The body of a six-armed drone is a sandwich of two plates 40 mm apart. This is the lower one. Origin at its centre, angles from +x.

- Six arm clamps, 28 mm long radially and 35 mm wide, at radius 162 mm, every 60° from 0°: four M3 each, ±8 mm radially, ±13.5 mm across.
- Posts, M3: (±74, ±86).
- Power board: four M3 at radius 33 mm, 45° and on.
- Regulators at radius 126 mm, 30° and 210°: M3 at ±17 mm radially.
- Charge boards at radius 126 mm, 150° and 330°: M3 at (-9, 18), (21, -3), (-20, -18), x outward.
- Leg sockets below: further M3 at (±124, ±13.5); leads rise at (±138, 0).
- Antenna leads in 9 mm grommets at (±104, -100). Other leads rise near (0, -112) and (0, 122).
- Arms lift 35 N, 338 mm beyond the clamps' centres; landings put 24 N m on a clamp.
- Fits a 380 mm circle. 40 a year.

An arm's moment is 35 N x 338 mm = 11.8 N m, and a landing's is 24 N m. Two plates 42 mm apart between their middles turn the larger into 571 N in the plane of each. Shared by four screws, that is 143 N each, or about 24 MPa of bearing pressure in 2 mm sheet.

So 2 mm of 6061-T6 is enough. It is laser cut in one pass with every hole, and no bending or threading follows.

The outline has twelve sides, with a short one at each arm. It reaches 178 mm, 2 mm past the clamps, and its corners are rounded to 6 mm. Square windows of 60 mm at front and rear let the belly's leads rise. Four slots of 56 x 26 mm and a 48 mm hole at the centre take out metal where no screw needs it. The leg leads get 14 mm holes. All window corners have an 8 mm radius, to avoid starting cracks.

The model, in FreeCAD:

```python
"""Lower plate."""

import math
import FreeCAD as App
import Part
from FreeCAD import Vector

CLEAR = {2.5: 2.9, 3: 3.4, 4: 4.5}
Z = Vector(0, 0, 1)


def corners(x, y):
    return [(x, y), (-x, y), (-x, -y), (x, -y)]


def round_about(spots, azimuths, r):
    """The spots of a pattern that lies r from the centre, at each of the azimuths."""
    turned = [App.Rotation(Z, a).multVec(Vector(r + x, y, 0)) for a in azimuths for x, y in spots]
    return [(p.x, p.y) for p in turned]


def polar(r, angle):
    return r * math.cos(math.radians(angle)), r * math.sin(math.radians(angle))


PLATE_T = 2
PLATE_REACH = 178
PLATE_TIP = 22
PLATE_CORNER = 6
AZIMUTHS = [60 * k for k in range(6)]
COLUMNS = corners(74, 86)
END_WINDOW = (116, 60, 60)  # radius, length, width
ARM_WINDOW = (104, 56, 26)
WINDOW_CORNER, HUB_WINDOW = 8, 48
CLAMP_R = 162
CLAMP_HOLES = corners(8, 13.5)
BRACKET_AZIMUTHS = (60, 120, 240, 300)
COAX_AT = [(-104, -100), (104, -100)]
GROMMET_HOLE = 9
LEG_TOP_X = 138
SOCKET_TAPS, LEG_HOLE = [(-14, -13.5), (-14, 13.5)], 14
POWER_HOLES = [polar(33, 45 + 90 * k) for k in range(4)]
PACK_AZIMUTHS, REGULATOR_AZIMUTHS, CHARGE_AZIMUTHS = (270, 90), (30, 210), (330, 150)
REGULATOR_R = 126
REGULATOR_HOLES = [(-17, 0), (17, 0)]
CHARGE_R = 126
CHARGE_HOLES = [(-9, 18), (21, -3), (-20, -18)]
CLAMP_SCREWS = round_about(CLAMP_HOLES, AZIMUTHS, CLAMP_R)
BOARD_SCREWS = POWER_HOLES + round_about(CHARGE_HOLES, CHARGE_AZIMUTHS, CHARGE_R)
REGULATOR_SCREWS = round_about(REGULATOR_HOLES, REGULATOR_AZIMUTHS, REGULATOR_R)
SOCKET_SCREWS = round_about(SOCKET_TAPS, (0, 180), LEG_TOP_X)
LOWER_HOLES = CLAMP_SCREWS + COLUMNS + BOARD_SCREWS + REGULATOR_SCREWS + SOCKET_SCREWS


def round_uprights(shape, r):
    return shape.makeFillet(r, [e for e in shape.Edges if e.BoundBox.ZLength > PLATE_T / 2])


def through_holes(spots, d, start=-100, depth=200):
    return [Part.makeCylinder(d / 2, depth, Vector(x, y, start)) for x, y in spots]


def window(size, azimuths):
    r, length, width = size
    block = Part.makeBox(length, width, PLATE_T + 2, Vector(r - length / 2, -width / 2, -1))
    block = round_uprights(block, WINDOW_CORNER)
    return [block.rotated(Vector(0, 0, 0), Z, a) for a in azimuths]


def plate_blank():
    """Twelve sides: a short one at each arm."""
    spots = round_about([(0, -PLATE_TIP), (0, PLATE_TIP)], AZIMUTHS, PLATE_REACH)
    points = [Vector(x, y, 0) for x, y in spots]
    outline = Part.makePolygon(points + points[:1])
    blank = Part.Face(outline).extrude(Vector(0, 0, PLATE_T))
    return round_uprights(blank, PLATE_CORNER)


cuts = through_holes([(0, 0)], HUB_WINDOW)
cuts += window(END_WINDOW, PACK_AZIMUTHS)
cuts += window(ARM_WINDOW, BRACKET_AZIMUTHS)
cuts += through_holes(LOWER_HOLES, CLEAR[3])
cuts += through_holes([(s * LEG_TOP_X, 0) for s in (-1, 1)], LEG_HOLE)
cuts += through_holes(COAX_AT, GROMMET_HOLE)

result = plate_blank().cut(cuts)
Part.show(result)
```
